An operator's touchscreen sits behind an opening in the steel end of a driverless carrier. The opening is larger than the screen, and the rest of it has to be closed neatly.

Measured from the middle of the opening:
- Opening 134 × 116, in a flat steel frame 164 × 136, against whose back the part lies.
- Screen face 126 × 68, centred 4 below the middle. It should end flush with the part's front, and stands 3 proud of its mounting ears.
- The ears lie against the part's back. Four M4 screws pass through ears and part into the frame at ±74.5 across and ±28 up and down. Like the carrier's other screws without lock nuts, they are to be set with medium thread locker.
- A flat Wi-Fi aerial, 46 × 12, is stuck behind the part, centred 50 above the middle, and must radiate through it.
- 150 a year, indoors.

The aerial rules out metal: whatever covers it must let radio through. Black acrylic does, hides what lies behind, and comes off the laser with a finished edge.

The sheet is 3 mm, the height by which the screen's face stands in front of its ears, so the two end flush. The outline is 163 × 130 mm with 4 mm corners. It laps the opening by 14.5 mm at the sides and 7 mm above and below, and stays inside the frame.

The window is 126.6 × 68.6 mm, 0.3 mm clear of the screen all round, and sits 4 mm low with it. That leaves a plain strip above, from 30 to 58 mm over the middle, where the aerial looks out through the opening with no steel in front. Four 4.5 mm holes pass the screws, so the part is clamped between ears and frame. The carrier's usual thread locker would be a weak spot here: where it wets the clamped acrylic round the holes, it can crack it. So these four are an exception to the brief's rule: M4 × 10 screws with a dry nylon locking patch, and no liquid locker. The patch has to sit near the tip, as only the last 4 mm of the screw are in the frame's thread. The lead engineer is asked to put the exception in the assembly instructions, or the fitter will add locker as on the other screws.

The model, in CadQuery:

```python
"""Screen surround."""

import cadquery as cq

SCREEN_FACE_W = 126
SCREEN_FACE_H = 68
SCREEN_DROP = 4
SCREEN_FRAME_W = 164
SCREEN_FRAME_H = 136
SURROUND_T = 3
SCREEN_SCREWS = [(y, z) for y in (-74.5, 74.5) for z in (-28, 28)]  # M4 x 10 with a dry nylon patch: liquid thread locker can crack the acrylic
CLEAR = {3: 3.4, 4: 4.5, 5: 5.5, 6: 6.6, 8: 9, 10: 11}


def make_screen_surround():
    surround = (
        cq.Workplane("XY")
        .rect(SCREEN_FRAME_W - 1, SCREEN_FRAME_H - 6)
        .extrude(-SURROUND_T)
        .edges("|Z")
        .fillet(4)
    )
    window = (
        cq.Workplane("XY")
        .center(0, -SCREEN_DROP)
        .rect(SCREEN_FACE_W + 0.6, SCREEN_FACE_H + 0.6)
        .extrude(-SURROUND_T)
        .edges("|Z")
        .fillet(1.5)
    )
    screws = (
        cq.Workplane("XY")
        .pushPoints(SCREEN_SCREWS)
        .circle(CLEAR[4] / 2)
        .extrude(-SURROUND_T)
    )
    return surround.cut(window).cut(screws)


result = make_screen_surround()
```
